- Job: line the hole where a robot's cable harness enters the cast elbow housing, so that the casting's edge doesn't wear it.
- Harness: a bundle in a soft sleeve, 34 mm across. It bends and slides a little with every move of the elbow, two shifts a day.
- Housing: a round machined face, about 66 mm across, with a 40 mm hole in its middle. The hole is 35 mm deep, and behind it the harness turns down. Two M4 threads lie 25 mm from the centre, opposite each other.
- Loads: only the harness's push, by hand force at most.
- Surroundings: dust and some weld spatter, indoors.
- It comes off with a hex key when the harness is changed. The trade needs 400 a year.

A sleeve that slides all day wants a smooth, slippery edge, and there is hardly any load. Acetal suits both. At 400 a year a mould isn't worth its price, so the collar is turned from black tube, which needs no paint that could rub off.

The bore is 38 mm. It leaves 2 mm round the harness and stands 1 mm inside the casting's hole, so at the hole's outer edge the sleeve touches plastic and not the casting. Both of its mouths are bevelled by 1 mm.

The collar doesn't guard the hole's inner edge, 35 mm further in. A slope of 1 in 35 uses up that 1 mm, and the harness turns down just there, over a bare, square edge. The housing must be cast with that edge rounded to 5 mm.

The outside is 62 mm, inside the machined face. That leaves a ring 12 mm wide with the screws in its middle, enough for 8 mm counterbores with 4 mm spare to share between bore and rim.

The collar is 10 mm thick. Its counterbores are 5 mm deep, which sinks the 4 mm high heads of the M4 screws by 1 mm and leaves 5 mm of plastic under them. Counterbores of 2 mm would keep 8 mm of plastic there, but both heads would stand 2 mm proud, only 2.5 mm from the bore, and the sleeve could rub on steel as it bends. The screws are M4 x 12 and hold by 7 mm; 16 mm ones would reach 11 mm into threads that are 10 mm deep at most. The model below is of the collar alone, and it lacks the housing's rounded edge.

CAD program (build123d, mm):

```python
"""Cable collar."""

import math
from functools import cache
from typing import NamedTuple
from build123d import *

O, X, Y, Z = Vector(0, 0, 0), Vector(1, 0, 0), Vector(0, 1, 0), Vector(0, 0, 1)
CUT = Mode.SUBTRACT
METRIC = {3: (0.5, 3.4, 5.5, 6, 2.5), 4: (0.7, 4.5, 7, 8, 3), 5: (0.8, 5.5, 8.5, 10, 4), 6: (1, 6.6, 10, 11, 5), 8: (1.25, 9, 13, 15, 6),
          10: (1.5, 11, 16, 18, 8), 12: (1.75, 13.5, 18, 20, 10), 16: (2, 18, 24, 32, 14)}
WASHERS = {10: (10.5, 20, 2), 12: (13, 24, 2.5), 16: (17, 30, 3)}  # ISO 7089
DRILL_POINT = 0.3  # height of a 118 degree point, in diameters


def level(z):
    """Sketch plane with x and y."""
    return Plane.XY.offset(z)


def facing(at, way, x=None):
    """Plane through a point, square to a direction."""
    return Plane(at, x_dir=x or (Y if abs(Vector(way).X) > 0.7 else X), z_dir=way)


def seated(at, way, x=None):
    """Place of a piece whose own z axis points that way."""
    return facing(at, way, x).location


def polar(r, angle, centre=(0, 0)):
    return centre[0] + r * math.cos(math.radians(angle)), centre[1] + r * math.sin(math.radians(angle))


def ring(count, d, first=0, centre=(0, 0)):
    return [polar(d / 2, first + 360 * k / count, centre) for k in range(count)]


def rect(u0, u1, v0, v1, r=0):
    return [(u0, v0, r), (u1, v0, r), (u1, v1, r), (u0, v1, r)]


def turns(corners):
    """Each corner (u, v, radius) with the directions in and out, and the angle that it turns through."""
    points = [Vector(*c[:2]) for c in corners]
    for k, c in enumerate(corners):
        a, b = (points[k] - points[k - 1]).normalized(), (points[(k + 1) % len(points)] - points[k]).normalized()
        yield points[k], (c[2] if len(c) > 2 else 0), a, b, math.atan2(a.cross(b).Z, a.dot(b))


def outline(corners, plane=Plane.XY):
    """Sketch through corners (u, v) or (u, v, radius)."""
    ends, edges = [], []
    for p, r, a, b, turn in turns(corners):
        reach = r * math.tan(abs(turn) / 2)
        ends.append((p - a * reach, a, p + b * reach))
    for k, (start, way, end) in enumerate(ends):
        if (start - ends[k - 1][2]).length > 1e-5:
            edges.append(Edge.make_line(ends[k - 1][2], start))
        if (end - start).length > 1e-5:
            edges.append(Edge.make_tangent_arc(start, way, end))
    return Face(Wire(edges)).moved(plane.location)


def spin(corners, at=O, way=Z, mode=Mode.ADD):
    """Revolves a profile of (radius, height) about an axis."""
    frame = facing(at, way)
    revolve(outline(corners, Plane(at, x_dir=frame.x_dir, z_dir=-frame.y_dir)), Axis(at, way), mode=mode)


class Holes(NamedTuple):
    """Holes that start at the spots and run against the way; kind: drill, tap, ream or flat (a counterbore)."""
    spots: tuple
    way: Vector
    d: float
    depth: float
    kind: str = "drill"
    beyond: float = 1  # how much deeper than the reamer its drill goes
    sink: float = 0  # depth of a 90 degree countersink below the spots

    @property
    def pilot(self):
        """Diameter and full depth of the drill."""
        if self.kind == "tap":
            pitch = METRIC[self.d][0]
            return round(self.d - pitch + 0.01, 1), self.depth + 2 * pitch
        return (self.d - (0.2 if self.d <= 13 else 0.5), self.depth + self.beyond) if self.kind == "ream" else (self.d, self.depth)

    def tools(self):
        d, depth = self.pilot
        step = [(self.d / 2, -self.depth)] + [(d / 2, -self.depth)] * (d < self.d) + [(d / 2, -depth)] * (depth > self.depth)
        mouth = [(self.d / 2 + self.sink, 0)] + [(self.d / 2, -self.sink)] * (self.sink > 0)
        profile = [(0, 0), *mouth, *step, (0, -depth - DRILL_POINT * d * (self.kind != "flat"))]
        tool = Solid.revolve(outline(profile, Plane.XZ), 360, Axis.Z)
        return [tool.moved(seated(p, self.way)) for p in self.spots]


def machine(features):
    for feature in features:
        add(feature.tools(), mode=CUT)


class Screws(NamedTuple):
    """ISO 4762 cap screws: the spots under their heads, the way that the heads point, and the thickness that they clamp."""
    spots: tuple
    way: Vector
    size: int
    length: int
    grip: float

    def clear(self, above=0):
        return Holes(tuple(p + self.way * above for p in self.spots), self.way, METRIC[self.size][1], self.grip + above + 0.5)

    def sunk(self, depth):
        return Holes(tuple(p + self.way * depth for p in self.spots), self.way, METRIC[self.size][3], depth, "flat")

    def tapped(self, depth=0):
        depth = depth or math.ceil(self.length - self.grip + 1.5 * METRIC[self.size][0])
        return Holes(tuple(p - self.way * self.grip for p in self.spots), self.way, self.size, depth, "tap")

    def within(self, place):
        """The same screws in the coordinates of the piece that stands at that place."""
        frame = Plane(place)
        return self._replace(spots=tuple(frame.to_local_coords(p) for p in self.spots), way=frame.to_local_coords(frame.origin + self.way))

    @property
    def name(self):
        return f"ISO4762 M{self.size}x{self.length}"

    def copies(self, link):
        return [link * seated(p, self.way) * make_cap_screw(self.size, self.length) for p in self.spots]

    def washers(self, link):
        return [link * seated(p, -self.way) * make_ring(*WASHERS[self.size]) for p in self.spots]


COLLAR, COLLAR_FACE = (62, 38, 10), Vector(232, -86, 84)
COLLAR_SCREWS = Screws(tuple(COLLAR_FACE + Vector(0, -COLLAR[2] + 5, v) for v in (-25, 25)), -Y, 4, 12, COLLAR[2] - 5)  # heads 1 mm below the face, clear of the sleeve


def turned(profile, features=()):
    with BuildPart() as part:
        spin(profile)
        machine(features)
    return part.part


COLLAR_AT = seated(COLLAR_FACE, -Y)
COLLAR_PROFILE = [(COLLAR[1] / 2, 1), (COLLAR[1] / 2 + 1, 0), (COLLAR[0] / 2, 0), (COLLAR[0] / 2, COLLAR[2] - 1), (COLLAR[0] / 2 - 1, COLLAR[2]), (COLLAR[1] / 2 + 1, COLLAR[2]), (COLLAR[1] / 2, COLLAR[2] - 1)]
COLLAR_HOLES = [COLLAR_SCREWS.within(COLLAR_AT).sunk(5), COLLAR_SCREWS.within(COLLAR_AT).clear()]


def hex_socket(key, z, depth):
    extrude(outline(ring(6, key / math.cos(math.pi / 6)), level(z)), amount=-depth, mode=CUT)


@cache
def make_cap_screw(size, length):
    pitch, _, head, _, key = METRIC[size]
    with BuildPart() as part:
        spin([(0, -length), (size / 2 - pitch / 2, -length), (size / 2, pitch / 2 - length), (size / 2, 0), (head / 2, 0), (head / 2, 0.9 * size), (head / 2 - 0.1 * size, size), (0, size)])
        hex_socket(key, size, 0.55 * size)
    return part.part


def make_ring(bore, d, height):
    """Washers and standoffs."""
    return turned(rect(bore / 2, d / 2, 0, height))


profile = COLLAR_PROFILE
features = COLLAR_HOLES

with BuildPart() as part:
    spin(profile)
    machine(features)

result = part.part
```
